A 63 g quadcopter lands on four soft feet, often on hard floors and sometimes drifting, when one foot can catch with 1.5 N sideways. Each goes into the underside of a plastic base by hand, without glue. The base has a socket 3.4 mm across and 2 mm deep; beyond it a 2.2 mm hole passes through a 0.9 mm floor into a hollow at least 4.3 mm wide and 8 mm high, which is open at the top until the motor pod closes it, after the foot is in. The sole must stand 5 mm below the base. Production is 400,000 a year.

Grip on a smooth floor, a soft landing and a snap fit all ask for rubber. I choose silicone, pressed in a mould that parts along the foot's axis, so that the barb's undercut comes out freely.

The shank is 3.4 mm across and fills the socket for its full 2 mm, so the socket's wall takes the side load and the thin neck does not. At the socket's mouth a caught foot sees 1.5 N × 5 mm = 7.5 N·mm; it bends over and springs back.

The neck is 2.2 mm across and 0.9 mm long, the size of the hole. Above it a 3.3 mm barb overlaps the floor by 0.55 mm all round. It tapers into a tail 2 mm across and 20 mm long, which enters the hole first, because a thumb won't push the barb through. In the hole the barb must shrink from 8.6 mm² to 3.8 mm²; pushed rubber swells instead, and the soft foot buckles under the thumb. Pulled rubber thins. When the barb meets the hole, 11 mm of the tail stands above the base for finger and thumb. The tail is pulled from above, through the open hollow, until the barb is through, and is then cut off 2 mm above the barb. The sole's edge is rounded by 0.9 mm, so that it slides over a carpet's loops more easily.

The model, in FreeCAD:

```python
"""Foot."""

import math

import FreeCAD as App
import Part
from FreeCAD import Vector

WALL = 0.9
FOOT_D, FOOT_LONG, FOOT_ROUND = 3.4, 5, 0.9
FOOT_SOCKET, FOOT_NECK_D, FOOT_BARB_D, FOOT_BARB_H = 2.0, 2.2, 3.3, 2.0
FOOT_TAIL_D, FOOT_TAIL_LONG = 2.0, 20  # as moulded: it pulls the barb through the hole, and is then cut off 2 mm above the barb

barb = FOOT_SOCKET + WALL
tail_end = barb + FOOT_BARB_H + FOOT_TAIL_LONG

round_x = FOOT_D / 2 - FOOT_ROUND
round_z = -FOOT_LONG + FOOT_ROUND
round_mid = FOOT_ROUND * math.sqrt(0.5)
round_start = Vector(round_x, 0, -FOOT_LONG)
round_end = Vector(FOOT_D / 2, 0, round_z)

outline = Part.makePolygon([
    round_end,
    Vector(FOOT_D / 2, 0, FOOT_SOCKET),
    Vector(FOOT_NECK_D / 2, 0, FOOT_SOCKET),
    Vector(FOOT_NECK_D / 2, 0, barb),
    Vector(FOOT_BARB_D / 2, 0, barb),
    Vector(FOOT_BARB_D / 2, 0, barb + 0.6),
    Vector(FOOT_TAIL_D / 2, 0, barb + FOOT_BARB_H),
    Vector(FOOT_TAIL_D / 2, 0, tail_end),
    Vector(0, 0, tail_end),
    Vector(0, 0, -FOOT_LONG),
    round_start,
])
corner = Part.Arc(round_start, Vector(round_x + round_mid, 0, round_z - round_mid), round_end).toShape()
half = Part.Face(Part.Wire(outline.Edges + [corner]))
foot = half.revolve(Vector(0, 0, 0), Vector(0, 0, 1), 360)

result = foot
Part.show(result)
```
